- Keeps a turning clamp screw from cutting or twisting the wire beneath it. Carries no current.
- Datum: screw axis, on top of a flat contact strip.
- The strip lies on a metal clamp reaching from 1.85 mm before the axis to 2.85 behind. The clamp's mouth, 2.75 mm wide, spans 2.2 to 5.05 mm below datum.
- The M2.5 screw passes down through strip and clamp. Its Ø1.9 tip moves from 2.2 to 4.95 mm below datum with about 900 N, and the part must rise again with it.
- Above the strip, a slot 3.45 mm wide is 0.2 mm high as far as 1.8 mm behind the axis.
- Behind the mouth, a contact face stands 3.3 mm from the axis at the mouth's roof.
- The housing's front edge is 4.15 mm before the axis, but only 3.45 mm from 3.55 mm below datum down; stay well behind it.
- Assembled from the front; 2.4 million a year.

The part has to follow the tip 2.75 mm down without turning. A strip folded round the front of the clamp does this: the screw pins its upper leg through a 2.6 mm hole, and its lower leaf lies under the tip.

I use 0.1 mm stainless spring steel 301, stamped in a progressive die and tumbled. It is thin, so it bends easily and costs the mouth little height. It still creases, and will not rise fully after a thin wire.

The upper leg is 3.4 mm wide. Below a shoulder the strip narrows to 2.5 mm, to clear the 2.75 mm mouth.

The fold's outer face stands 2.45 mm before the axis, which leaves 0.5 mm between strip and clamp. The leaf ends 3.0 mm behind the axis. Pushed down, it is drawn forward by about √(2.45² + 2.75²) − 2.45 = 1.2 mm, and still reaches past the tip's 0.95 mm radius. Being 1.2 mm longer than the upper leg, it enters the mouth first at assembly.

CAD program (FreeCAD, mm):

```python
"""Wire protector. Origin: on the screw's axis, where the upper leg lies on the contact strip."""

import math

import FreeCAD as App
import Part
from FreeCAD import Vector

screw_y = -7.25
depth = 11.4
body_h = 6
body_z = 0.65
mouth_h = 2.85
body_floor = 1.25  # bears the screw's 900 N
mouth_z = body_z + body_floor
roof_z = body_z + body_h
socket_t = 0.3
tongue_z = roof_z + socket_t
guard_t, bend_r = 0.1, 0.5
guard_w, leaf_w = 3.4, 2.5
fold_y, shoulder_z = -9.7, 5.5  # the fold swings forward as the screw shuts, and stays behind the housing's front edge
leg_y, leaf_y = -5.45, -4.25  # ends of the upper leg and of the leaf, which stays under the screw's tip when shut
screw_hole_d = 2.6  # in the upper leg, as in the contact strip
leaf_z = mouth_z + mouth_h - guard_t  # underside of the leaf; open, it lies against the roof

fold, low = fold_y - screw_y, leaf_z - tongue_z
outer_r = bend_r + guard_t
bend_y = fold + outer_r


def line(y1, z1, y2, z2):
    return Part.makeLine(Vector(-guard_w / 2, y1, z1), Vector(-guard_w / 2, y2, z2))


def bend(r, z, start, end):
    angles = [math.radians(a) for a in (start, (start + end) / 2, end)]
    points = [Vector(-guard_w / 2, bend_y + r * math.cos(a), z + r * math.sin(a)) for a in angles]
    return Part.Arc(*points).toShape()


profile = Part.Wire([
    line(leg_y - screw_y, guard_t, bend_y, guard_t),
    bend(outer_r, -bend_r, 90, 180),
    line(fold, -bend_r, fold, low + outer_r),
    bend(outer_r, low + outer_r, 180, 270),
    line(bend_y, low, leaf_y - screw_y, low),
    line(leaf_y - screw_y, low, leaf_y - screw_y, low + guard_t),
    line(leaf_y - screw_y, low + guard_t, bend_y, low + guard_t),
    bend(bend_r, low + outer_r, 270, 180),
    line(fold + guard_t, low + outer_r, fold + guard_t, -bend_r),
    bend(bend_r, -bend_r, 180, 90),
    line(bend_y, 0, leg_y - screw_y, 0),
    line(leg_y - screw_y, 0, leg_y - screw_y, guard_t),
])
protector = Part.Face(profile).extrude(Vector(guard_w, 0, 0))

# below the shoulders the leaf is narrow enough for the mouth
beside_leaf = [
    Part.makeBox(guard_w, depth, mouth_h, Vector(x, -depth / 2, shoulder_z - tongue_z - mouth_h))
    for x in (-leaf_w / 2 - guard_w, leaf_w / 2)
]
screw_hole = Part.makeCylinder(screw_hole_d / 2, guard_t)

result = protector.cut(beside_leaf).cut(screw_hole)
Part.show(result)
```
